The encoder at the back of a servo motor needs a lid that keeps dust and water jets out (IP65) at about 105 °C and can be taken off for service. From the plane where its rim seats, rearwards positive, it goes over a 52.8 mm spigot 4.5 long, whose 50 x 1.5 O-ring lies in a 50.7 mm groove from 0.9 to 2.9. Four 5.6 mm posts with M2.5 threads stand at radius 20.3, at 45 degrees and quarter turns, and end at 2.5; the pan-head screws are 10 long with 5 mm heads 2.1 high, over 6 x 0.5 mm sealing washers. The electronics inside reach back to 7, the body in front is 59 mm across at the seat, and the lid may reach 11.5 mm back. 50,000 a year.

A moulding in flame-retardant PBT-GF30 suits the volume, bears the 105 °C and needs no machining. The cup is 56.8 mm across and 11.5 long with a 2 mm roof, which leaves 2.5 mm over the electronics.

Its bore is 53.1 mm, so the 1.5 mm cord is squeezed into 1.2 mm. A mouth 1.1 mm long and 0.4 wide leads the O-ring in without cutting it.

Screws through a plain roof would bend it. Each hole therefore runs down a hollow foot that stands on its post at 2.5, so the clamping force goes straight into the metal. The wells are 3.6 mm deep and 7.8 wide: washer and head, together 2.6 high, sink below the surface.

A greased O-ring holds a lid firmly, so the rim has a notch 6 mm wide for a blade. It is 0.8 mm high and ends short of the O-ring's groove at 0.9.

The part in FreeCAD (millimetres):

```python
"""Encoder cover."""

import math
import FreeCAD as App
import Part
from FreeCAD import Vector

COVER_AT = 81.5
LENGTH = 93
COVER_D = 56.8
PRY_W, PRY_H = 6, 0.8  # notch for a blade under the cover's rim
MOUTH_W, MOUTH_L = 0.4, 1.1  # 20 degrees: leads a greased O-ring into its bore
CAST_RADIUS = 0.6
BOARD_AT = 84
POST_R = 20.3
COVER_TURNS = (45, 135, 225, 315)
COVER_BORE = 53.1
COVER_WALL = 2
COVER_WELL_D, COVER_WELL_DEPTH, COVER_FOOT_D, COVER_HOLE = 7.8, 3.6, 5.8, 2.8
COVER_L = LENGTH - COVER_AT


def polar(r, angle):
    return r * math.cos(math.radians(angle)), r * math.sin(math.radians(angle))


def lean(depth, angle):
    return depth * math.tan(math.radians(angle))


def drafted(place, d, z, depth, angle):
    """A round pin drawn down from height z, its wall leaning in by the draft angle."""
    return Part.makeCone(d / 2, d / 2 - lean(depth, angle), depth, Vector(place[0], place[1], z), Vector(0, 0, -1))


def rounded(shape, z, radius):
    """Fillets the edges that lie at height z."""
    return shape.makeFillet(radius, [e for e in shape.Edges if abs(e.CenterOfMass.z - z) < 1e-5])


def cored(place, d, z, depth, angle):
    """What a die's core takes away, from height z down: a drafted wall and a rounded floor."""
    return rounded(drafted(place, d, z, depth, angle), z - depth, CAST_RADIUS)


COVER_SCREWS = [polar(POST_R, a) for a in COVER_TURNS]


def pry_notch():
    y = -COVER_D / 2 - PRY_W / 2
    low, high = PRY_W / 2, PRY_W / 2 - lean(PRY_H, 5)
    corners = [Vector(-low, y, 0), Vector(low, y, 0), Vector(high, y, PRY_H), Vector(-high, y, PRY_H)]
    return Part.Face(Part.makePolygon(corners + corners[:1])).extrude(Vector(0, PRY_W, 0))


inside, floor, foot = COVER_L - COVER_WALL, COVER_L - COVER_WELL_DEPTH, BOARD_AT - COVER_AT

cover = rounded(Part.makeCone(COVER_D / 2, COVER_D / 2 - lean(COVER_L, 1), COVER_L), COVER_L, 1.5)
mouth = Part.makeCone(COVER_BORE / 2 + MOUTH_W, COVER_BORE / 2, MOUTH_L)
bore = Part.makeCone(COVER_BORE / 2, COVER_BORE / 2 - lean(inside, 0.6), inside - MOUTH_L, Vector(0, 0, MOUTH_L))
cover = cover.cut(mouth).cut(rounded(bore, inside, 0.8))

# four screw wells, whose feet stand on the bracket's posts
for place in COVER_SCREWS:
    cover = cover.fuse(drafted(place, COVER_WELL_D + 2, inside, inside - floor + 1.6, 2))
    cover = cover.fuse(drafted(place, COVER_FOOT_D, inside, inside - foot, 1))
cover = cover.removeSplitter()
feet = [e for e in cover.Edges
        if isinstance(e.Curve, Part.Circle) and COVER_FOOT_D / 2 - 0.2 < e.Curve.Radius < COVER_WELL_D]
cover = cover.makeFillet(0.4, [e for e in feet if e.Curve.Center.z > foot + 0.1])
for place in COVER_SCREWS:
    cover = cover.cut(cored(place, COVER_WELL_D, COVER_L, COVER_WELL_DEPTH, 1))
    cover = cover.cut(drafted(place, COVER_HOLE + 0.1, floor, floor - foot, 0.6))
cover = cover.cut(pry_notch())

result = cover.removeSplitter()
Part.show(result)
```
